This one goes on the servo's motor: a knurled ø1.5 shaft that ends 25.1 mm above the servo's base, turns at 16,500 rpm and gives up to 11.2 mN m at stall, on a full pack with the current held to 2.8 A.

It drives a brass wheel of 52 teeth, module 0.3, shift −0.4, whose axis is 9.3 mm away and whose teeth lie between z24 and z25. The ratio is 5.2.

The motor is fitted from below with the pinion already on, up through a round chamber ø4.4 whose roof is at z25.3. The motor's own boss reaches z22.2. The pinion is pressed on over the shaft's tip. Greased at assembly, no water. We need 10,000 a year.

The ratio fixes 10 teeth. A shift of +0.4 matches the wheel's −0.4 and leaves their roots all but free of undercut. It also makes the pinion ø3.84 over its tips, which passes up the ø4.4 chamber with 0.28 mm a side.

The tooth load is only 11.2 / 1.5 = 7.5 N, so brass rod will do: turned, drilled, parted and hobbed, with no heat treatment.

The bore is ø1.45, so the knurl bites in by 0.05 on diameter, and 0.52 mm of wall remains under the tooth roots.

It is 2 mm long, from z 23.1 to the shaft's tip. That covers the 1 mm wheel with 0.9 to spare below and 0.1 above, gives the press fit more length than the wheel needs, and stays 0.2 under the roof. A small countersink at the lower end guides it onto the shaft.

The model, in build123d:

```python
"""Motor pinion."""

from math import acos, cos, pi, radians, sin, tan
from build123d import *

MOTOR_PINION = (0.3, 10, 0.4)
PRESSURE_ANGLE, BACKLASH = 20, 0.015  # backlash off each gear's teeth


def tip_d(gear):
    module, teeth, shift = gear
    return module * (teeth + 2 + 2 * shift)


def root_d(gear):
    return tip_d(gear) - 4.5 * gear[0]


Z_MOTOR_PINION = (23.1, 25.1)
BORE_EDGE = 0.1
MOTOR_PINION_BORE = 1.45


def level(z):
    return Plane.XY.offset(z)


def polar(r, angle):
    return r * cos(angle), r * sin(angle)


def gear_outline(gear, over=0.0):
    """Involute spur teeth, the first on +X; over, not used here, lengthens them at their tips."""
    module, teeth, shift = gear
    alpha = radians(PRESSURE_ANGLE)
    pitch_r, tip_r = module * teeth / 2, tip_d(gear) / 2
    base_r, root_r = pitch_r * cos(alpha), root_d(gear) / 2
    thickness = module * (pi / 2 + 2 * shift * tan(alpha)) - BACKLASH

    def half_angle(r):
        roll = acos(min(base_r / r, 1))
        return thickness / (2 * pitch_r) + tan(alpha) - alpha - tan(roll) + roll

    start_r, tip_r = max(root_r, base_r), tip_r + over
    radii = (start_r, (start_r + tip_r) / 2, tip_r)
    with BuildSketch() as s:
        with BuildLine():
            for k in range(teeth):
                at, step = 2 * pi * k / teeth, 2 * pi / teeth
                for side in (-1, 1):
                    ThreePointArc(*[polar(r, at + side * half_angle(r)) for r in radii])
                    if start_r > root_r:
                        Line(*[polar(r, at + side * half_angle(root_r)) for r in (root_r, start_r)])
                ThreePointArc(*[polar(tip_r, at + side * half_angle(tip_r)) for side in (-1, 0, 1)])
                ThreePointArc(*[polar(root_r, at + a) for a in (half_angle(root_r), step / 2, step - half_angle(root_r))])
        make_face()
    return s.sketch


def flipped(x, y, z):
    return Location((x, y, z), (180, 0, 0))


z0, z1 = Z_MOTOR_PINION
with BuildPart() as p:
    extrude(level(z0) * gear_outline(MOTOR_PINION), z1 - z0)
    with Locations(flipped(0, 0, z0)):
        CounterSinkHole(MOTOR_PINION_BORE / 2, MOTOR_PINION_BORE / 2 + BORE_EDGE, counter_sink_angle=90)

result = p.part
```
